This is the moving half of a motorised tilt stage for a lens gripper. Sizes are in mm from the centre of the stage's underside, x along the swing, z up.

- It turns ±8° about an axis along y at x 7, z 102. The fixed base's top is a cylinder of radius 93 about that axis.
- Two curved guide rails: backs at z 16, outer sides at y ±17.5, M2 threads at x −5 and 19, y ±15. One needs sideways preload.
- Worm sector: back at z 16, M2 threads at x 2 and 12, y 0.
- An arm sits on top at z 20, with M3 screws on a 42 square.
- A sensor flag mounts at x 0, y 29.1, z 16.5.
- Hard stop at 9° against a base wall at x 25, y 4.6 to 12, up to z 11.7. The drive peaks at 8 N m.

Build rate: 30 a year.

Rails and sector all hang from one milled face at z 16, so a single cut sets the depth of the worm mesh. I mill the table from one block of 6061, with a 4 mm top over that face.

The channel for the rails runs from y −17.7 to 17.5. One rail bears on the +17.5 side; the other has 0.2 mm of play, taken up by set screws in two M3 threads through the 7 mm side wall.

The side walls end on a 92.7 mm radius, 0.3 mm clear of the base. They also leave at least 6 mm of thread for the arm's screws, which reach 4.2 mm in; the top alone has 4 mm.

A lug 10 mm long and 2 mm wide reaches down to z 7.5 as the stop. It sees 8 N m/0.092 m = 87 N, and bends at 87 × 8.5/33 = 22 MPa. A small boss on one side carries the flag.

The part in CadQuery (millimetres):

```python
"""Pitch table."""

import math
import cadquery as cq

PITCH = {2: 0.4, 2.5: 0.45, 3: 0.5, 4: 0.7, 5: 0.8, 6: 1, 8: 1.25}
CLEARANCE = {2: 2.4, 2.5: 2.9, 3: 3.4, 4: 4.5, 5: 5.5, 6: 6.6}
RECESS = {2: 4.3, 2.5: 5, 3: 6, 4: 8, 5: 9.5, 6: 11}
SUNK = {2: 2.2, 2.5: 2.7, 3: 3.2, 4: 4.5, 5: 5.5, 6: 6.5}  # depth of a recess that just hides the head

# crossed-roller guide, size 2
RAIL_GAP, PRELOAD_GAP = 0.5, 0.2

BOARD_THICK, SENSOR_HIGH, AIR = 1.6, 1.5, 1
SECTOR_SCREWS = (-5, 5)
ARC_SPLIT, ARC_GAP, ARC_TOP, ARC_RAIL = 9, 0.3, 4, 5
BOSS_Z, BOSS = 16.5, 6

side, axis, pivot, foot = 50, 6, 102, 7
rail_y, rail_long = 12.25, 34
table_long, table_wide = 42, 42
preload, preload_z = 18, 12.5
stop_angle, stop_long, stop_y, stop_bottom = 9, 10, (4.5, 6.5), 7.5

ceiling = axis + 10
high = ceiling + ARC_TOP
rail_screws = (foot - rail_long / 2 + 5, foot + rail_long / 2 - 5)
skirt = rail_y + RAIL_GAP / 2 + ARC_RAIL
ARC_FLAG_Y = BOARD_THICK + SENSOR_HIGH + AIR


def span(width, middle=0):
    return middle - width / 2, middle + width / 2


def block(x, y, z):
    return cq.Workplane("XY").box(x[1] - x[0], y[1] - y[0], z[1] - z[0], centered=False).translate((x[0], y[0], z[0]))


edge, way = ARC_GAP - side / 2, (-skirt - PRELOAD_GAP, skirt)
boss_end = side / 2 + ARC_FLAG_Y
rail_screw_y = rail_y + (ARC_RAIL + RAIL_GAP) / 2

# face of the stop lug
angle = math.radians(stop_angle)
face = foot + (side / 2 - (pivot - stop_bottom) * math.sin(angle) - foot) / math.cos(angle)

about_pivot = (
    cq.Workplane("XZ", origin=(foot, 0, pivot))
    .circle(pivot - ARC_SPLIT - ARC_GAP)
    .extrude(side / 2, both=True)
)

table = (
    cq.Workplane("XY")
    .rect(side, side - 2 * ARC_GAP)
    .extrude(high)
    .intersect(about_pivot)
    .cut(block(span(side), way, (0, ceiling)))
    .union(block((face - stop_long, face), stop_y, (stop_bottom, ceiling)))
    .union(block(span(BOSS), (side / 2 - 1, boss_end), span(ARC_TOP, BOSS_Z)))
)

# preload screws
table = (
    table.copyWorkplane(cq.Workplane("XZ", origin=(0, edge, 0)))
    .pushPoints([(x, preload_z) for x in span(preload, foot)])
    .hole(3, way[0] - edge)
)

# rail and sector screws, then the threads in the table's corners
table = (
    table.copyWorkplane(cq.Workplane("XY", origin=(0, 0, high)))
    .pushPoints([(x, y) for x in rail_screws for y in (-rail_screw_y, rail_screw_y)] + [(foot + x, 0) for x in SECTOR_SCREWS])
    .cboreHole(CLEARANCE[2], RECESS[2], SUNK[2], ARC_TOP)
    .pushPoints([(x, y) for x in span(table_long) for y in span(table_wide)])
    .hole(3, high - ARC_SPLIT)
)

# A blind thread is drilled 1.6 pitches deeper than it is tapped.
table = (
    table.copyWorkplane(cq.Workplane("ZX", origin=(0, boss_end, BOSS_Z)))
    .pushPoints([(0, 0)])
    .hole(2, 4.5)
    .pushPoints([(0, 0)])
    .hole(2 - PITCH[2], 4.5 + 1.6 * PITCH[2])
)

result = table
```
